- A lifting arm's outer link hangs from this shaft, which turns in the inner link's hub. Air passes through it.
- Heights from the top of the steel block below.
- Block: 24 mm bore, 7 deep, holding a 19 × 2.5 O-ring. Eight M8 screws come up through it at (±25.2, ±19.7) and (±13.0, ±29.2) mm, x toward the outer link's nose.
- Lip seal for an 80 mm shaft, 7 to 17.
- Two tapered roller cones, 45 × 20 mm, backs outward at 19 and 179. A lock nut M45 × 1.5 above, tab 6 mm, sets them.
- Friction plug at 99, hollowed to 22 mm radius.
- Safety collar, 30.1 mm bore, with two opposed 5.5 mm dog points at 209.
- G1/4 air union on top, at 248; cap bore 30.6 mm below it.
- Hanging load 1.4 kN; tilting 0.9 kN m in use, 1.1 in test, always toward the outer link's nose.
- Quantity: 120 a year.

Here the shaft turns with its load, so the moment always bends it the same way. At the lower cone the 45 mm section with an 11.8 mm air bore sees 1.1 kN m / 8,900 mm³ = 124 MPa in the test. Tempered 42CrMo4 leaves room for the notch at the R1 fillet.

The foot is an 80 mm disc, 16 mm thick, that serves as the seal's running face and gives the M8 screws a full thread. The worst screw pulls about 8.8 kN. A 5 mm pilot centres the foot and squeezes the O-ring.

The lower cone is pressed on. The upper seat is 0.02 mm under size, so the nut can slide that cone to set the preload; a load that stands still on the ring won't make it creep.

Two shallow seats in the 30 mm nose take the collar's dog points. It is turned, then drilled and milled for the tab's keyway.

The model, in OpenSCAD:

```openscad
// Elbow spindle. z = 0 is the hub's lower face, 3 mm above the top of the block.

$fn = 96;
eps = 0.01;

M8_D = 8;
G14_D = 13.157;  // ISO 228 air ports
G14_CORE = 11.8;
PORT_DEPTH = 12;
PRESS = 0.02;  // interference of bearing seats, on the diameter
SLIDE = -0.02;
BEARING_D = 45;  // 32009
BEARING_WIDTH = 20;
NUT_WIDTH = 10;  // KM9
NUT_TAB = 6;
HUB_LENGTH = 200;
LAND = 80;
LOWER = 16;
SPAN = 140;
ROOT_RADIUS = 1;
HUB_GAP = 3;
CAP_H = 45;
NOSE_D = 30;
KEYWAY_DEPTH = 2.5;
WAIST = 0.5;
WAIST_SLOPE = 20;  // length of the taper into the waist for each millimetre of depth
ELBOW_FOOT_PCD = 64;
ELBOW_FOOT_ANGLES = [38, 66];  // a key reaches these screws from inside the outer link
ELBOW_FOOT_T = 16;
ELBOW_PILOT_D = 24;
ELBOW_PILOT_H = 5;
COLLAR_SCREW_H = 16;
DOG_D = 5.5;  // point of an M8 set screw ISO 4028
DOG_L = 4;

upper = LOWER + SPAN + BEARING_WIDTH;  // back of the upper cone
end = upper + NUT_WIDTH + 4;           // end of the nut's thread
top = HUB_LENGTH + CAP_H;              // top of the spindle's nose

r = BEARING_D / 2;
nose = NOSE_D / 2;
foot = (BEARING_D + PRESS) / 2;
seat = (BEARING_D + SLIDE) / 2;
waist = r - WAIST;
taper = WAIST_SLOPE * (r - waist);

FOOT_TOP = ELBOW_FOOT_T - HUB_GAP;
PILOT_END = -HUB_GAP - ELBOW_PILOT_H;
PILOT_R = ELBOW_PILOT_D / 2 - 0.03;
FOOT_R = LAND / 2;
ABUTMENT_R = 26.5;

// Fillet between a shoulder and the cylinder that rises from it.
function root(x, z, radius) =
    [for (a = [270:-7.5:180]) [x + radius + radius * cos(a), z + radius + radius * sin(a)]];

// A spindle's outline from the lower cone's shoulder up: seat, taper, waist, seat, thread, nose.
journal = concat(
    root(foot, LOWER, ROOT_RADIUS),
    [
        [foot, LOWER + BEARING_WIDTH + 1],
        [waist, LOWER + BEARING_WIDTH + 1 + taper],
        [waist, upper - BEARING_WIDTH - 3],
        [seat, upper - BEARING_WIDTH - 1],
        [seat, upper - 3],
        [r, upper - 2],
        [r, end - 1.5],
        [r - 1.5, end],
        [nose, end],
        [nose, top - 1],
        [nose - 1, top],
        [0, top]
    ]
);

elbow_spindle = concat(
    [
        [0, PILOT_END],
        [PILOT_R - 0.5, PILOT_END],
        [PILOT_R, PILOT_END + 1.5],
        [PILOT_R, -HUB_GAP],
        [FOOT_R - 0.5, -HUB_GAP],
        [FOOT_R, 0.5 - HUB_GAP],
        [FOOT_R, FOOT_TOP - 1.5],
        [FOOT_R - 0.5, FOOT_TOP]
    ],
    root(ABUTMENT_R, FOOT_TOP, ROOT_RADIUS),
    [[ABUTMENT_R, LOWER]],
    journal
);

module elbow_airway() {
    translate([0, 0, PILOT_END - eps])
        cylinder(d = G14_CORE, h = top - PILOT_END + 2 * eps);
    translate([0, 0, top - PORT_DEPTH])
        cylinder(d = G14_D, h = PORT_DEPTH + eps);
}

module elbow_bolts() {
    for (i = [1, -1], j = [1, -1], angle = ELBOW_FOOT_ANGLES)
        translate([i * ELBOW_FOOT_PCD / 2 * cos(angle), j * ELBOW_FOOT_PCD / 2 * sin(angle), -HUB_GAP - eps])
            cylinder(d = M8_D, h = ELBOW_FOOT_T + 2 * eps);
}

module collar_seats() {
    for (side = [1, -1])
        translate([0, side * (nose - DOG_L - 0.5), end + COLLAR_SCREW_H])
            rotate([-side * 90, 0, 0])
                cylinder(d = DOG_D + 0.5, h = DOG_L + 0.5 + eps);
}

// The slot for the tab washer.
module keyway() {
    hull()
        for (z = [upper - 2, end])
            translate([0, r - KEYWAY_DEPTH, z])
                rotate([-90, 0, 0])
                    cylinder(d = NUT_TAB + 0.2, h = 2 * KEYWAY_DEPTH);
}

difference() {
    rotate_extrude() polygon(elbow_spindle);
    elbow_airway();
    elbow_bolts();
    collar_seats();
    keyway();
}
```
